- Job: carry two opposite, removable rotor arms of a quadcopter straight through its nylon hull. 100 a year.
- Datum: the part's middle, on its axis. The arms' flanges seat 78 mm out on each side.
- Hull: bores of 22.4 mm.
- Arms: round spigots, 19.92 mm across, enter 42 mm. An M3 thumb screw enters each from below, 8 mm from the seat. The port screw's head lies aft, 7 degrees off vertical, and the starboard screw's lies forward, also by 7 degrees.
- Connectors: each sits in a 7 mm long rubber ring that must stop 51 mm from the seat. An M3 set screw, 53.5 mm from the seat and opposite the thumb screw, has to be held here.
- Wiring: both arms' leads leave sideways at the middle.
- Load: 30 N upward on each arm, 500 mm from the middle.

Bending reaches 30 x 500 = 15 N m, and the hull's bores, less 0.2 mm of adhesive all round, fix the outside at 22 mm. A 6061 tube with a 1.5 mm wall is cut to 156 mm and bored at both ends to 20 mm, which gives the spigots 0.08 mm of play. The bore stops 51 mm in, and its step locates the rubber ring.

Just past the spigot's end, the bored wall of 1 mm is on its own. Stress there is 14.2 N m / 331 mm³ = 43 MPa, far below the alloy's yield of about 276 MPa.

The set screw's hole lies beyond the step, so its M3 thread gets the full 1.5 mm, or three turns. The leads leave through a 14 mm hole from side to side. It sits on the neutral axis, where it costs the least strength. The cross holes are drilled at their two opposite 7 degree angles, and a small chamfer at each mouth leads the spigot in.

The part in CadQuery (millimetres):

```python
"""Side spar. x points to port, y aft and z up."""

from math import cos, radians, sin
import cadquery as cq

CANT = 7  # each arm is rolled about itself, so that its thrust helps its rotor's torque in yaw
SIDE_SPAR = 78
CLEAR = {2: 2.4, 2.2: 2.5, 2.5: 2.9, 3: 3.4}
SPAR_D, SPAR_WALL, SPAR_BORE, SPAR_SEAT = 22, 1.5, 20, 51
WINDOW_D = 14
SOCKET_SCREW_X = -53.5
LOCK_X = 8  # thumb screw, from the spar's end


def spar_locks(half, hand):
    """Planes on the spar's axis whose normals point out through its two thumb-screw holes."""
    return [
        cq.Plane((end * (half - LOCK_X), 0, 0), (1, 0, 0), (0, end * hand * sin(radians(CANT)), -cos(radians(CANT))))
        for end in (1, -1)
    ]


def spar_taps(half, hand):
    """The same for the two tapped holes opposite, whose screws hold the sockets."""
    return [
        cq.Plane((end * (half + SOCKET_SCREW_X), 0, 0), (1, 0, 0), -lock.zDir)
        for end, lock in zip((1, -1), spar_locks(half, hand))
    ]


def spar_mouth(half):
    return [(SPAR_BORE + 0.8, half), (SPAR_BORE, half - 0.7), (SPAR_BORE, half - SPAR_SEAT), (SPAR_D - 2 * SPAR_WALL, half - SPAR_SEAT)]


half = SIDE_SPAR
hand = 1
windows = (0,)

end = [(SPAR_D, half), *spar_mouth(half)]
tube = (
    cq.Workplane("XY")
    .polyline([(x, d / 2) for d, x in end] + [(-x, d / 2) for d, x in end[::-1]])
    .close()
    .revolve(360, (0, 0, 0), (1, 0, 0))
)
tube = tube.cut(
    cq.Workplane("XZ").pushPoints([(x, 0) for x in windows]).circle(WINDOW_D / 2).extrude(SPAR_D, both=True)
)  # on the neutral axis
for lock in spar_locks(half, hand):
    tube = tube.cut(cq.Workplane(lock).circle(CLEAR[3] / 2).extrude(SPAR_D))
for tap in spar_taps(half, hand):
    tube = tube.cut(cq.Workplane(tap).circle(3 / 2).extrude(SPAR_D))  # M3

result = tube
```
